Inside a dark cabinet, 353 mm wide between its side walls, a shelf must carry a downward-looking camera and the filter tray below it. The datum is the lens axis at the shelf's underside, with y rearward.

- Side walls: M4 screws from outside at y -45 and 35, 13 mm up.
- Camera bracket, on top: M4 screws at x -6 and 26, y -51.
- Filter tray, below: M4 thumb screws from above at x ±148.5, y ±22, threaded into the tray.
- The 54 mm lens passes down through the shelf.

Camera and bracket weigh 0.43 kg, the tray 0.65 kg. The shelf may extend from y -125 to 65. It must not reflect light; 500 a year.

The shelf spans wall to wall, so a single sheet with both ends bent up serves as beam and mounting. It is 1.5 mm DC01, laser cut, bent twice and coated matt black.

It is 352.4 mm wide, 0.3 mm clear at each wall, and 112 mm deep, enough for all the screws. The end flanges are 22 mm high and carry clinch nuts at 13 mm, so the wall screws can be driven from outside. Two more nuts take the bracket. The tray's holes are plain, 4.5 mm.

The lens hole is 58 mm, 2 mm clear all round. Beside it about 50 mm of sheet is left. Taking the ends as free to turn, camera, tray and the shelf's own weight give about 380 + 90 + 200 = 670 N mm, and 670/(50 x 1.5²/6) = 36 MPa. Thicker sheet isn't needed.

The model, in OpenSCAD:

```openscad
// Camera plate.

$fn = 96;

T = 1.5;
GAP = 0.3;
M4_CLEAR = 4.5;
M4_CLINCH = 5.4;
W = 356;
INNER_W = W - 2 * (T + GAP);
PLATE_Y = [-62, 50];
PLATE_FLANGE = 22;
LENS_D = 54;
BRACKET_X = 10;
BRACKET_Y = -36;
TRAY_L = 279;
SIDES = [-1, 1];
EPS = 0.1;

// A hole through the sheet, which lies from z = 0 to z = T.
module pierce(d) {
    translate([0, 0, -EPS])
        cylinder(d = d, h = T + 2 * EPS);
}

// A rectangle that stands on y = 0, with its lower corners rounded.
module trough(span, height, r) {
    hull() {
        for (s = SIDES)
            translate([s * (span / 2 - r), r])
                circle(r);
        translate([-span / 2, r])
            square([span, height - r]);
    }
}

// The section of a sheet that is bent up at both ends.
module channel(span, height) {
    difference() {
        trough(span, height, 2 * T);
        translate([0, T])
            trough(span - 2 * T, height, T);
    }
}

difference() {
    translate([0, PLATE_Y[1], 0])
        rotate([90, 0, 0])
            linear_extrude(height = PLATE_Y[1] - PLATE_Y[0])
                channel(INNER_W, PLATE_FLANGE);

    // Lens
    pierce(LENS_D + 4);

    // Plate screws, in the flanges
    for (s = SIDES, y = [-45, 35])
        translate([s * INNER_W / 2, y, 13])
            rotate([0, -s * 90, 0])
                pierce(M4_CLINCH);

    // Bracket screws
    for (s = SIDES)
        translate([BRACKET_X + s * 16, BRACKET_Y - 15, 0])
            pierce(M4_CLINCH);

    // Thumb screws
    for (s = SIDES, y = [-22, 22])
        translate([s * (TRAY_L / 2 + 9), y, 0])
            pierce(M4_CLEAR);
}
```
